- Carries the free side of a hinge in a rover's arm, opposite the servo. Ten a year.
- It stands on a 3 mm plate with a reamed 6 mm hole, whose back is free for an M3×6 screw and a 0.8 mm washer.
- Facing it, 15.5 mm away, is the plate of the next link. That plate holds a ball bearing of 4 × 9 × 4 whose 1 mm flange lies on the near side, so the bearing's face is 14.5 mm from the first plate.
- The inner ring is 5.6 mm across; nothing else on the bearing may be touched.
- The pivot is a shoulder screw, 4 mm by 8 long with 7 mm of M3 thread. A 0.5 mm shim lies under its head.
- Radial load up to 35 N; slow swinging; fine sand.

The post has to put the pivot in line with the servo opposite, so both ends locate. A 6 mm pilot, 2.5 mm long, enters the reamed hole and stays below the plate's back, so the washer clamps the plate. At the other end a 4 mm bore takes the screw's shoulder.

Shim and bearing use 4.5 mm of the 8 mm shoulder, which leaves 3.5 mm for the post. The bore is 4 mm deep, so the shoulder never bottoms and the inner ring is really clamped. The last millimetre narrows to 5.4 mm and touches only that ring.

One M3 thread runs through the rest and serves both screws; about 2 mm stays free between their ends. The body is 10 mm 6061, turned. With 35 N at the bearing's middle it sees 35 × 16.5 / 97 = 6 MPa at the foot and 35 × 3 / 10.8 = 10 MPa in the narrow nose; the wide foot matters more, as it keeps the post square.

The model, in build123d:

```python
"""Idler post."""

from collections import namedtuple
from build123d import *

THIN, DECK_T, PLATE = 1.5, 2, 3  # sheet gauges; bends have an inside radius of one thickness
PITCH = {3: 0.5, 4: 0.7, 5: 0.8}
LEAD_IN, PLAY = 0.4, 0.04  # chamfer on seats and spigots; what a slip fit takes off its shaft
SEAT_GRIP = 0.01
PIN_GRIP = 0.02
HALF_W = 145
DECK_Z = 187
INNER_W = HALF_W - PLATE
WALL_TOP = DECK_Z - DECK_T
TOP_ROW = 175
WALL_PITCH = 76
RAIL_SCREWS = [k * WALL_PITCH for k in (-1.5, -0.5, 0.5, 1.5)]
RAIL_WALL = 4
DECK_SCREWS, DECK_SCREW_Y = (-170, -50, 0, 50, 170), INNER_W - 13
PIN_AT = 32.5
PIN_D = 3
B608 = (8, 22, 7)
B684 = (4, 9, 4)
BLOCK_BOLTS = [(x, y) for x in (-16.5, 16.5) for y in (-11, 11)]
COUPLING_D = 16
SET_SCREWS = (-9.5, -22.5)
SHAFT_D = 6
BOX_HALF = 147
BOX_TOP = 311
BOX_IN, LID_Z, BAR = BOX_HALF - THIN, BOX_TOP - THIN, 10
REAR_POST_SIDE, REAR_POST_END, REAR_POST_Y = (204, 268), (212, 260), 130.5  # screw heights; the rear panel's screws across
FRONT_POST_SIDE, FRONT_POST_END = (202, 266, 304), (212, 290)
TOP_BAR_SCREWS = (-118, -71, -51, 51, 71, 118)
LID_SCREWS = (-61, 61)
FOOT_BAR_SCREWS = (-53, 53)
FOOT_BAR_Z = 202
FOOT_BAR_FEET = (-40, 40)
REST_SCREWS = (-12.5, 12.5)
CLEAT_CROSS = 14.5
TRAY_Z = DECK_Z + PLATE
STEP_TOP = 216
SERVO_H = 42
TAB_DROP = 15.5
SERVO_GAP = 0.5
SERVO_HOLES = [(x, y) for x in (-14, 34) for y in (-5, 5)]
TABLE_Z = 218
TURRET_H = 20
TURRET_BOLTS = [(x, y) for x in (-17.5, 17.5) for y in (-17.5, 17.5)]
SPINDLE_TOP = TABLE_Z - TRAY_Z
SEAT_T = 9
SEAT_RECESS = 2.5
CRADLE_BOLTS = [(x, y) for x in (-12, 12) for y in (-12, 12)]
CRADLE_Z = TABLE_Z + PLATE
CRADLE_GAP = 34
GUIDE_R = 48
GUIDE_SCREW = 13
COLLAR_H = 4
SHIELD_FELT_T = 4
FELT_SQUEEZE = 0.5
SHIELD_GAP = COLLAR_H + SHIELD_FELT_T - FELT_SQUEEZE
SHOULDER_Z = 236
ELBOW = (22, 216)
FOREARM = 97
ARM_IN = SERVO_GAP + SERVO_H
FORE_OUT = ARM_IN - TAB_DROP  # the forearm's plates lie under the servos' tabs
FORE_IN = FORE_OUT - PLATE
POST_D, IDLER_FLANGE = 10, 1
POST_PILOT = 6
POST_PILOT_L = 2.5
POST_BORE_L = 4
IDLER_L = ARM_IN - FORE_OUT - IDLER_FLANGE
HAND_T = 2
HAND_BACK = 15
CHEEK_SCREW = -22
FINGER_T = 7
X, Y, Z = Vector(1, 0, 0), Vector(0, 1, 0), Vector(0, 0, 1)
STANDING = (Align.CENTER, Align.CENTER, Align.MIN)
Drilled = namedtuple("Drilled", "kind d at along depth")  # kind: "tap" (through), "blind" (tapped) or "ream"
THREAD_L = 8


def across(at, along, depth=BAR, d=3):
    return Drilled("tap", d, Vector(at), along, depth)


def blind(at, along, depth=THREAD_L, d=3):
    return Drilled("blind", d, Vector(at), along, depth)


def drill_depth(hole):
    """Full-diameter depth of a blind hole's tap drill."""
    return hole.depth + 3 * PITCH[hole.d]


POST_L, STEP_SPACER_L = LID_Z - DECK_Z, STEP_TOP - THIN - TRAY_Z
FORE_SERVO_HOLES = [(y, -x) for x, y in SERVO_HOLES] + [(y, x - FOREARM) for x, y in SERVO_HOLES]
SPACER_LENGTHS = {"Long spacer": 2 * ARM_IN, "Short spacer": 2 * FORE_IN, "Step spacer": STEP_SPACER_L, "Shield spacer": SPINDLE_TOP - SHIELD_GAP - THIN}
FINGER_POST_L = TAB_DROP + FINGER_T + 0.3
DRILLED = {
    "Deck rail": [across((x, 0, WALL_TOP - TOP_ROW), Y, RAIL_WALL, 4) for x in RAIL_SCREWS]
    + [across((x, INNER_W - DECK_SCREW_Y, 0), Z, RAIL_WALL) for x in DECK_SCREWS],
    "Motor mount": [blind((x, y, -PLATE), -Z, 10, 4) for x, y in BLOCK_BOLTS],
    "Coupling": [across((0, COUPLING_D / 2, z), -Y, (COUPLING_D - d) / 2 + 1, 4) for z, d in zip(SET_SCREWS, (B608[0], SHAFT_D))],
    "Axle": [Drilled("ream", PIN_D - PIN_GRIP, Vector(0, B608[0] / 2, PIN_AT), -Y, B608[0])],
    "Rear post": [blind((0, 0, z - DECK_Z), Y) for z in REAR_POST_SIDE]
    + [across((-BAR / 2, BOX_IN - REAR_POST_Y, z - DECK_Z), X) for z in REAR_POST_END]
    + [blind((0, BAR, 0), Z), blind((0, BAR, POST_L), -Z)],
    "Front post": [across((0, 0, z - DECK_Z), Y) for z in FRONT_POST_SIDE] + [across((-BAR / 2, BAR / 2, z - DECK_Z), X) for z in FRONT_POST_END],
    "Top bar": [across((-BAR / 2, y, -BAR / 2), X) for y in TOP_BAR_SCREWS] + [across((0, y, 0), -Z) for y in LID_SCREWS],
    "Foot bar": [across((-BAR / 2, y, FOOT_BAR_Z - DECK_Z), X) for y in FOOT_BAR_SCREWS] + [blind((0, y, 0), Z) for y in FOOT_BAR_FEET],
    "Lid rest": [across((x, 0, 0), Y) for x in REST_SCREWS],
    "Nose cleat": [blind((0, 0, 0), Z), across((BAR / 2, 0, CLEAT_CROSS), -X)],
    "Turret": [blind((x, y, 0), Z, 10, 4) for x, y in TURRET_BOLTS],
    "Spindle": [across((x, y, SPINDLE_TOP), -Z, SPINDLE_TOP - TURRET_H - 1) for x, y in CRADLE_BOLTS],
    "Servo seat": [across((x, y, 0), Z, SEAT_T - SEAT_RECESS * (x < 0)) for x, y in SERVO_HOLES],
    "Turntable": [across((-GUIDE_R, y, PLATE), -Z, PLATE) for y in (-GUIDE_SCREW, GUIDE_SCREW)],
    "Cradle": [across((-x, s * FORE_OUT, SHOULDER_Z - CRADLE_Z + z), -s * Y, FORE_OUT - CRADLE_GAP / 2) for s in (-1, 1) for x, z in SERVO_HOLES],
    "Upper arm left": [Drilled("ream", B684[1] - SEAT_GRIP, Vector(*ELBOW, PLATE), -Z, PLATE)],
    "Forearm right": [across((x, y, PLATE), -Z, PLATE) for x, y in FORE_SERVO_HOLES],
    "Hand frame": [Drilled("ream", B684[1] - SEAT_GRIP, Vector(ARM_IN + HAND_T, 0, HAND_BACK), -X, HAND_T),
                   across((-ARM_IN - HAND_T, CHEEK_SCREW, HAND_BACK), X, HAND_T)],
    "Forearm left": [Drilled("ream", POST_PILOT, Vector(0, y, PLATE), -Z, PLATE) for y in (0, -FOREARM)],
    "Idler post": [across((0, 0, -POST_PILOT_L), Z, POST_PILOT_L + IDLER_L - POST_BORE_L - 0.5)],
    "Finger post": [blind((0, 0, 0), Z, 7), blind((0, 0, FINGER_POST_L), -Z, 7)],
    **{name: [blind((0, 0, 0), Z), blind((0, 0, length), -Z)] for name, length in SPACER_LENGTHS.items()},
}


def disc(d, z0, z1, at=(0, 0), mode=Mode.ADD):
    with Locations((*at, z0)):
        Cylinder(d / 2, z1 - z0, align=STANDING, mode=mode)


def bore(d, z0, z1, *points):
    for at in points or [(0, 0)]:
        disc(d, z0, z1, at, Mode.SUBTRACT)


def outline(points, mode=Mode.ADD):
    turn = sum(a[0] * b[1] - a[1] * b[0] for a, b in zip(points, [*points[1:], points[0]]))
    Polygon(*(points if turn > 0 else points[::-1]), align=None, mode=mode)


def turned(profile, mode=Mode.ADD, on=Plane.XY):
    """Revolves a closed list of (diameter, z) about the plane's normal."""
    with BuildSketch(Plane(on.origin, on.x_dir, -on.y_dir)) as half:
        outline([(d / 2, z) for d, z in profile])
    revolve(half.sketch, Axis(on.origin, on.z_dir), mode=mode)


def drill(piece):
    """The piece's tapped and reamed holes; a blind one ends in its tap drill's point."""
    for hole in DRILLED[piece]:
        core, end = hole.d - PITCH.get(hole.d, 0), [(0, hole.depth)]
        if hole.kind == "blind":
            end = [(core, hole.depth), (core, drill_depth(hole)), (0, drill_depth(hole) + 0.3 * core)]
        turned([(0, 0), (hole.d, 0), (hole.d, hole.depth), *end], Mode.SUBTRACT, Plane(hole.at, z_dir=hole.along))


def shaft_end(d, z, way):
    """The two points of a lead-in chamfer on a shaft, in rising z; way is +1 at its upper end."""
    return [(d, z - way * LEAD_IN), (d - 2 * LEAD_IN, z)][::way]


IDLER_OUTSIDE = [*shaft_end(POST_PILOT - PLAY, -POST_PILOT_L, -1), (POST_PILOT - PLAY, 0),
                 *shaft_end(POST_D, 0, -1), *shaft_end(POST_D, IDLER_L - 1, 1), (5.4, IDLER_L - 1), (5.4, IDLER_L)]

with BuildPart() as post:
    turned([(0, -POST_PILOT_L), *IDLER_OUTSIDE, (0, IDLER_L)])
    bore(B684[0], IDLER_L - POST_BORE_L, IDLER_L)
    bore(B684[0] - 0.2, IDLER_L - POST_BORE_L - 0.5, IDLER_L)
    drill("Idler post")

result = post.part
```
